On the hand grip of a robot arm, five switches lie under a sloping face, and this part covers them, passes on the press of a finger and keeps out splashes. Measured up the slope from its foot, the window in the 1.5 mm thick shell runs from 5.5 to 31 mm, is 44 mm wide and has upper corners of 17 mm radius; the switches lie at 12 mm (in the middle and 11 mm to each side) and at 23 mm (6 mm to each side), on a board 32 × 22 mm, centred 18 mm up, whose top is 4.5 mm below the shell's face. Two screws that hold the shell are reached through this window, so the part must come out and go back by hand; their lugs fill the space behind the window's straight sides, up to 14 mm, and we need 400 a year.

It has to flex at five places, seal its edge and peel out without a tool, so it is one piece of compression-moulded silicone.

The body fills the 1.5 mm shell wall and is 0.2 mm larger than the window all round, which presses it against the edge. A lip 0.8 mm thick reaches 0.6 mm behind the shell. It starts 16.4 mm up the slope and follows the arch only, because the screw lugs leave no room behind the straight sides. The lip is the underside of a full slab, so the pad is 2.3 mm thick under the upper keys and 1.5 mm under the lower ones, apart from a pip in the middle of each; the upper pair will feel firmer.

Two ribs, 22 mm long and 1.4 mm wide, stand on the board near its upper and lower edges. They carry the pad between presses. Each key is a raised disc, 6 mm across its top and 0.8 mm high, so a finger finds it without looking.

Each lower key has a pip on its underside, 3 mm across and 0.8 mm long. The slab hangs 2.2 mm above the board at the upper keys, but the body hangs 3.0 mm above it at the lower ones, so without pips, switches of one height that clear the upper pair leave at least 0.8 mm of empty travel under the lower three. With them, the pad ends 2.2 mm above the board at all five. I ask the key board's designer for switches 2.0 mm high, which leaves 0.2 mm over each.

The part in build123d (millimetres):

```python
"""Keypad. Its face lies on z = 0. Two ribs stand on the key board; a lip along its arch buttons in behind the shell's frame."""

from build123d import *

RUBBER_FIT = 0.4
GRIP_PLATE = dict(thick=2.5, width=32, radius=2.5, tab=30, tab_width=30, tab_depth=5.5, window=9, window_at=19)
KEYPAD = dict(width=44, sill=5.5, high=31, corner=17, frame=1.5, flange=0.8, key=6, pip=3)
KEYS = ((-11, 12), (0, 12), (11, 12), (-6, 23), (6, 23))
KEY_BOARD = (32, 22, 1, 18)
UP = (Align.CENTER, Align.CENTER, Align.MIN)


def keypad_outline(more=0, foot=KEYPAD["sill"]):
    k = KEYPAD
    with BuildSketch() as outline:
        with Locations((0, k["sill"] - more)):
            Rectangle(k["width"] + 2 * more, k["high"] + 2 * more - k["sill"], align=(Align.CENTER, Align.MIN))
        fillet(outline.vertices().group_by(Axis.Y)[-1], k["corner"] + more)
        split(bisect_by=Plane.ZX.offset(foot - more))
    return outline.sketch


k, board = KEYPAD, KEY_BOARD[2] - GRIP_PLATE["tab_depth"]
with BuildPart() as pad:
    extrude(keypad_outline(RUBBER_FIT / 2), -k["frame"])
    extrude(Pos(0, 0, -k["frame"]) * keypad_outline(k["flange"] - 0.2, k["high"] - k["corner"] + 3), -k["flange"])
    with Locations(*[(0, KEY_BOARD[3] + s * (KEY_BOARD[1] / 2 - 0.8), board) for s in (-1, 1)]):
        Box(KEY_BOARD[0] - 10, 1.4, -board - k["frame"], align=UP)
    with Locations(*KEYS):
        Cone(k["key"] / 2 + 0.5, k["key"] / 2, 0.8, align=UP)
    with Locations(*[(x, y, -k["frame"] - k["flange"]) for x, y in KEYS[:3]]):
        Cylinder(k["pip"] / 2, k["flange"], align=UP)  # brings the lower keys as near to their switches, 2 high, as the slab brings the upper ones

result = pad.part
```
